Fixed half of a hand-turned swivel under a picker's column. Datum: the face that rests on the pedestal, and the swivel axis.
- Pedestal: 60 mm centring bore; four M8 screws from below at (±28, ±73), reaching 11 mm past the datum.
- Turning ring above: 190 mm disc, greased, sliding on this part.
- Clamp nut from above: 40 mm shank ending 6 mm above the datum, kept from turning by a 5 mm dowel at (14, 0).
- M16 clamp screw from below, with a 30 mm washer.
- Index plunger, M12 × 1.5 with 14 mm of thread, at (0, −80).
- Stop pin, 10 mm, at (0, 55), standing 6 mm above the sliding face.
- Clamping force about 4 kN; tipping moment 85 N m.
- Oily, dusty workshop; 400 a year.

The ring has to slide under clamping pressure and hold threads and press-fitted pins, so I turn it from C45 and blacken it. The disc is 190 mm across, like its partner, which gives the tipping moment a 95 mm lever: 85 / 0.095 = 900 N, well under the 4 kN clamp.

At 16 mm thick it takes the plunger's whole 14 mm thread, and the M8 screws have 11 mm of engagement. A spigot of 59.8 mm, 4 mm high, centres it in the pedestal.

A 40 mm recess guides the nut. Its floor lies 5 mm above the datum, so the nut's shank stops 1 mm short and the clamp force goes into the sliding faces. With the spigot, 9 mm of steel remains under the recess for the washer to press on. The 17.5 mm hole clears the M16 screw. Both pin holes are reamed 0.02 mm under size for a press fit.

CAD program (CadQuery, mm):

```python
"""Lower ring."""

import cadquery as cq

PRESS = 0.02
LEAD_IN = 0.5
LUG_X = 28
LUG_Y = 73
LUG_BOLTS = [(x, y) for x in (-LUG_X, LUG_X) for y in (-LUG_Y, LUG_Y)]
RING_D, RING_T, PILOT_H = 190, 16, 4
LOWER_PILOT = 60
PILOT_PLAY = 0.2
KING_D = 40
KING_FLOOR = 5
NUT_PIN_R = 14
STOP_R = 55
STOP_PIN = 10
INDEX_R = 80


def half_section(steps, origin=(0, 0, 0)):
    """The solid revolved about z, from (diameter, z) corners."""
    return (
        cq.Workplane("XZ", origin=origin)
        .polyline([(d / 2, z) for d, z in steps])
        .close()
        .revolve(360, (0, 0), (0, 1))
    )


RING_RIM = [(RING_D - 2 * LEAD_IN, 0), (RING_D, LEAD_IN), (RING_D, RING_T - LEAD_IN), (RING_D - 2 * LEAD_IN, RING_T)]
LOWER_RING = [(LOWER_PILOT - PILOT_PLAY - 1, -PILOT_H), (LOWER_PILOT - PILOT_PLAY, LEAD_IN - PILOT_H), (LOWER_PILOT - PILOT_PLAY, 0), *RING_RIM]
LOWER_RING_BORE = [(17.5, -PILOT_H), (17.5, KING_FLOOR), (KING_D, KING_FLOOR), (KING_D, RING_T - LEAD_IN), (KING_D + 1, RING_T)]

# Fits have a lead-in, and blind holes end in the drill's point.
stop_d = STOP_PIN - PRESS
nut_pin_d = 5 - PRESS
nut_pin_drill = 4.8
nut_pin_hole = half_section(
    [
        (0, 0),
        (nut_pin_d + 2 * LEAD_IN, 0),
        (nut_pin_d, -LEAD_IN),
        (nut_pin_d, -5),
        (nut_pin_drill, -5),
        (nut_pin_drill, -6),
        (0, -6 - 0.3 * nut_pin_drill),
    ],
    origin=(NUT_PIN_R, 0, KING_FLOOR),
)

result = (
    half_section(LOWER_RING + LOWER_RING_BORE[::-1])
    .copyWorkplane(cq.Workplane("XY", origin=(0, 0, RING_T)))
    .pushPoints(LUG_BOLTS)
    .hole(8)
    .pushPoints([(0, -INDEX_R)])
    .hole(12)
    .pushPoints([(0, STOP_R)])
    .cskHole(stop_d, stop_d + 2 * LEAD_IN, 90)
    .cut(nut_pin_hole)
)
```
